- Keeps a palletizing robot's wrist level: it links a rocking lever at the elbow to the wrist, 1,300 mm between pivots, both axes parallel.
- Datum: the plane midway between the two lugs that carry its pins. The rocker's lug face lies 32 mm to the left of it, the wrist's 32 mm to the right, so the pins point at each other's sides.
- Each pin carries two tapered roller bearings, 30 × 55 × 17 mm, from 14 to 48 mm off its lug's face, and a seal of 36 × 47 × 7 on the lug's side.
- Each eye is closed by a cap with four M5 on a 72 mm circle.
- Load: 3.6 kN at rest at worst; allow 11 kN, pull or push, for braking.
- 400 a year; indoors.

At 1,300 mm long, buckling is the first question. The shank is 42 × 36 mm with a flute 24 mm wide and 9 mm deep in each side, which leaves an 18 mm web. Its weaker way has 81,600 mm⁴, so as a pinned strut it buckles at about 81 kN, against 11. The section of 1,080 mm² has 10 MPa.

Ductile iron, sand cast flat, gives shank, flutes and eyes in one piece. The flutes take out weight that the robot would have to swing.

The eyes are 92 mm across and 56 wide, which leaves 4 mm to each lug. They are bored from opposite sides, since the pins come from opposite sides. Each has a 55 mm seat for the bearings, a 10 mm floor with the seal's seat behind them, and four M5 threads for its cap.

The part in build123d (millimetres):

```python
"""Front rod."""

import math
from collections import namedtuple
from functools import cache
from build123d import *

FOREARM = 1300
DRAFT = 1.5
BLEND = 8
Pivot = namedtuple("Pivot", "bearing seal nut eye head width screws")
ROD_PIVOT = Pivot((30, 55, 17), (36, 47), (25, 38, 7), 46, 20, 56, (36, 5, 4))
EYE_FLOOR = 10
X = Vector(1, 0, 0)
Y = Vector(0, 1, 0)
Thread = namedtuple("Thread", "pitch drill clear sink head key")
METRIC = {4: Thread(0.7, 3.3, 4.5, 8, 7, 3), 5: Thread(0.8, 4.2, 5.5, 10, 8.5, 4), 6: Thread(1, 5, 6.6, 11, 10, 5), 8: Thread(1.25, 6.8, 9, 15, 13, 6),
          10: Thread(1.5, 8.5, 11, 18, 16, 8), 12: Thread(1.75, 10.2, 13.5, 20, 18, 10), 16: Thread(2, 14, 17.5, 26, 24, 14), 20: Thread(2.5, 17.5, 22, 36, 30, 17)}


def polar(radius, angle, centre=(0, 0)):
    return centre[0] + radius * math.cos(math.radians(angle)), centre[1] + radius * math.sin(math.radians(angle))


def ring(radius, angles, centre=(0, 0)):
    return [polar(radius, angle, centre) for angle in angles]


def evenly(count):
    return [(k + 0.5) * 360 / count for k in range(count)]


def at_y(points, y):
    return [Vector(x, y, z) for x, z in points]


def axis_at(point, way):
    """A place whose z points along way."""
    return Plane(point, x_dir=X if abs(Vector(way).X) < 1e-6 else Y, z_dir=way).location


def disc(radius, centre=(0, 0)):
    with BuildSketch() as sketch, Locations(centre):
        Circle(radius)
    return sketch.sketch


def pad(x0, x1, y0, y1, radius):
    with BuildSketch() as sketch, Locations(((x0 + x1) / 2, (y0 + y1) / 2)):
        RectangleRounded(x1 - x0, y1 - y0, radius)
    return sketch.sketch


def drafted(sketch, z0, z1, parting, edge=0):
    """A sketch drawn out from the parting to z0 and z1 with a casting's draft; edge rounds the ends."""
    with BuildPart() as body:
        for end in {z0, z1} - {parting}:
            with BuildPart(mode=Mode.PRIVATE) as half:
                extrude(sketch, abs(end - parting), taper=DRAFT)
                if edge:
                    fillet(half.edges().group_by(Axis.Z)[-1], edge)
            add((half.part if end > parting else half.part.mirror(Plane.XY)).moved(Pos(0, 0, parting)))
    return body.part


def slab(sketch, y0, y1, parting, edge=0):
    """The same for a side view, drawn out along y."""
    return drafted(sketch, -y1, -y0, -parting, edge).rotate(Axis.X, 90)


def turned(*profile):
    """A profile of (radius, z) points, revolved about z."""
    with BuildPart() as body:
        with BuildSketch(Plane.XZ):
            Polygon(*profile, align=None)
        revolve(axis=Axis.Z)
    return body.part


Cut = namedtuple("Cut", "kind at way d depth")
LEAD_IN = 0.5


def holes(kind, points, way, d, depth):
    return [Cut(kind, Vector(point), Vector(way), d, depth) for point in points]


def tooling(points, way, depth):
    """Holes for the screws that hold a casting on the machine's table"""
    return holes("tooling", points, way, 8, depth)


def drilled_depth(cut):
    """How far the drill's full diameter goes."""
    return cut.depth + (3 * METRIC[cut.d].pitch if cut.kind in ("tap", "through") else 0)


@cache
def cutter(kind, d, depth):
    r, above = d / 2, 3
    if kind == "seat":
        return turned((0, 0), (r + LEAD_IN, 0), (r, LEAD_IN), (r, depth), (0, depth))
    if kind == "sink":
        return turned((0, -above), (r, -above), (r, depth), (0, depth))
    core = METRIC[d].drill / 2 if kind in ("tap", "through") else r
    deep = drilled_depth(Cut(kind, None, None, d, depth))
    pilot = [(core, depth), (core, deep)] if deep > depth else []
    return turned((0, -above), (r, -above), (r, depth), *pilot, (0, deep + 0.6 * core))


def machined(cuts):
    """What the tools take out."""
    return [axis_at(cut.at, cut.way) * cutter(cut.kind, cut.d, cut.depth) for cut in cuts]


def cap_screws(pivot, centre=(0, 0)):
    return ring(pivot.screws[0], evenly(pivot.screws[2]), centre)


def eye_cuts(pivot, centre, toward):
    """Seats of two bearings and a seal in an eye, from the side of its cap."""
    face, deep = toward * pivot.width / 2, pivot.width - EYE_FLOOR
    return (holes("seat", at_y([centre], face), -Y * toward, pivot.bearing[1], deep) + holes("seat", at_y([centre], face - toward * deep), -Y * toward, pivot.seal[1], EYE_FLOOR - 3)
            + holes("seat", at_y([centre], -face), Y * toward, pivot.seal[1], 4) + holes("tap", at_y(cap_screws(pivot, centre), face), -Y * toward, pivot.screws[1], 13))


def eyes(pivot, length):
    return [slab(disc(pivot.eye, (0, z)), -pivot.width / 2, pivot.width / 2, 0) for z in (0, length)]


FRONT_ROD_CUTS = eye_cuts(ROD_PIVOT, (0, 0), 1) + eye_cuts(ROD_PIVOT, (0, FOREARM), -1) + tooling(at_y([(0, 90), (0, FOREARM - 90)], -9), Y, 19)


@cache
def front_rod_body():
    with BuildPart() as body:
        add(slab(pad(-21, 21, 0, FOREARM, 10), -18, 18, 0, 3))
        for z0, z1 in ((55, 125), (137, FOREARM - 137), (FOREARM - 125, FOREARM - 55)):
            flute = slab(pad(-12, 12, z0, z1, 8), 9, 19, 19, 4)
            add([flute, flute.mirror(Plane.XZ)], mode=Mode.SUBTRACT)
        add(eyes(ROD_PIVOT, FOREARM))
        fillet(body.edges(Select.NEW), BLEND)
    return body.part


with BuildPart() as rod:
    add(front_rod_body())
    add(machined(FRONT_ROD_CUTS), mode=Mode.SUBTRACT)

result = rod.part
```
